Six of these parts carry the upper body of an indoor delivery robot over an open sensor slot, holding the underside of a 3 mm steel body floor 49 mm above the top of a 3 mm steel deck. Measured from the middle of the drive axle they stand at x ±55, y -55; x ±140, y 60; and x ±140, y 185 mm, on 6.6 mm holes in both sheets, and each passes a 23 mm hole in a plastic moulding that lies against the floor's underside. Together they bear about 45 kg and a sideways push of 80 N acting 790 mm above the deck; 12,000 are needed a year, the air is dry, and the robot's mass is limited.

The push gives 80 x 0.79 = 63 N m. Shared by distance from the centre line, that is about 105 N on each outer riser, plus some 75 N of weight. Over an end face of 250 mm² this stays under 1 MPa, so strength doesn't set the size.

The 23 mm hole does: drawn 20 mm bar passes with 1.5 mm all round and seats steel on metal, without clamping the plastic. The next bar, 22 mm, would leave 0.5 mm.

Aluminium 6061-T6 weighs a third of steel. The bar's outside stays as drawn; a lathe faces both ends to 49 mm, chamfers them 0.5 mm and taps M6, 14 mm deep. The two 19 mm holes with their drill points leave about 9 mm solid between them. An M6 x 12 screw through the 3 mm sheet engages 9 mm, one and a half diameters.

CAD program (CadQuery, mm):

```python
"""Riser, on its own axis, with its lower end at z = 0. BAND_Z and DECK_Z are heights above the ground."""

import math
import cadquery as cq

WALL = 3
BAND_Z = 226
DECK_Z = 177
DECK_T = 3
DECK_TOP = DECK_Z + DECK_T
RISER_D = 20
FLOOR_Z = BAND_Z + WALL
RISER_L = FLOOR_Z - DECK_TOP


def tan(degrees):
    return math.tan(math.radians(degrees))


PILLAR_THREAD, PILLAR_HOLE = 14, 19  # depths of thread and hole in each end


def tapped_section(thread, hole):
    """Half section of a blind M6 hole, as (radius, depth)."""
    return [(3, 0), (3, thread), (2.5, thread), (2.5, hole), (0, hole + 2.5 * tan(20))]


d = RISER_D
length = RISER_L

hole, r = tapped_section(PILLAR_THREAD, PILLAR_HOLE), d / 2
outside = [(r - 0.5, 0), (r, 0.5), (r, length - 0.5), (r - 0.5, length)]
pillar = (
    cq.Workplane("XZ")
    .polyline(hole[::-1] + outside + [(x, length - z) for x, z in hole])
    .close()
    .revolve(360, (0, 0, 0), (0, 1, 0))
)

result = pillar
```
